- Seals the battery hatch at the rear of an outdoor robot against rain, spray and dust. Sizes are from the centre of the opening.
- Opening: 232 × 127 mm.
- The welded frame around it and the hatch are both 260 × 155 mm, with 6 mm corners. The frame is not machined after welding, so its face is slightly uneven.
- The hatch is a flat 5 mm aluminium plate. It may not bow between its screws.
- Eight M6 screws lie at ±123 mm and ±70.5 mm, in the corners and the middles of the sides. Each has a spacer sleeve of 8 mm diameter and 6.4 mm bore that holds hatch and frame 4 mm apart.
- The hatch is opened at each battery change.
- 20 a year.

The frame's face is left as welded, so the seal has to follow it at low pressure. Solid rubber would need enough force to bow the hatch between screws 123 mm apart. I use closed-cell foam, which yields easily and does not soak up water.

The sheet is 6 mm thick. The sleeves stop it at 4 mm, a squeeze of one third. That leaves travel to fill hollows in the weld-pulled frame. The screws have a thread-locking patch, so they are tightened to only 2 N m above the torque that it takes to turn them in. That pulls with about 1.7 kN and is ample for foam. The usual 10 N m for M6 would put some 460 MPa on a sleeve's rim of 18 mm², and sink it into the aluminium.

The ring covers the whole 14 mm band between opening and edge. Its eight 8 mm holes fit round the sleeves and leave 3 mm of foam on each side. It is cut from sheet in one piece, so there is no joint at a corner to leak, and glued to the hatch so that it comes away with it.

The model, in FreeCAD:

```python
"""Hatch gasket."""

import FreeCAD as App
import Part
from FreeCAD import Vector

GASKET_T = 6
GASKET_GAP = 4
BATTERY = (620, 230, 125)
BATTERY_PLAY = 1
HATCH_WAY = [side + 2 * BATTERY_PLAY for side in BATTERY[1:]]
HATCH_RIM = 14
HATCH_SLEEVE = (6.4, 8, GASKET_GAP)


def slab(length, width, radius, z0, z1):
    """A block, or a pocket, with round upright corners."""
    box = Part.makeBox(length, width, z1 - z0, Vector(-length / 2, -width / 2, z0))
    upright = [e for e in box.Edges if e.BoundBox.ZLength > (z1 - z0) / 2]
    return box.makeFillet(radius, upright)


def hatch_bolts(z=0):
    return [Vector(i * (HATCH_WAY[0] + HATCH_RIM) / 2, j * (HATCH_WAY[1] + HATCH_RIM) / 2, z) for i in (-1, 0, 1) for j in (-1, 0, 1) if i or j]


t = GASKET_T
hole = HATCH_SLEEVE[1]

gasket = slab(*[side + 2 * HATCH_RIM for side in HATCH_WAY], 6, 0, t)
gasket = gasket.cut(slab(*HATCH_WAY, 1, 0, t))
gasket = gasket.cut([Part.makeCylinder(hole / 2, t, p) for p in hatch_bolts()])

result = gasket
Part.show(result)
```
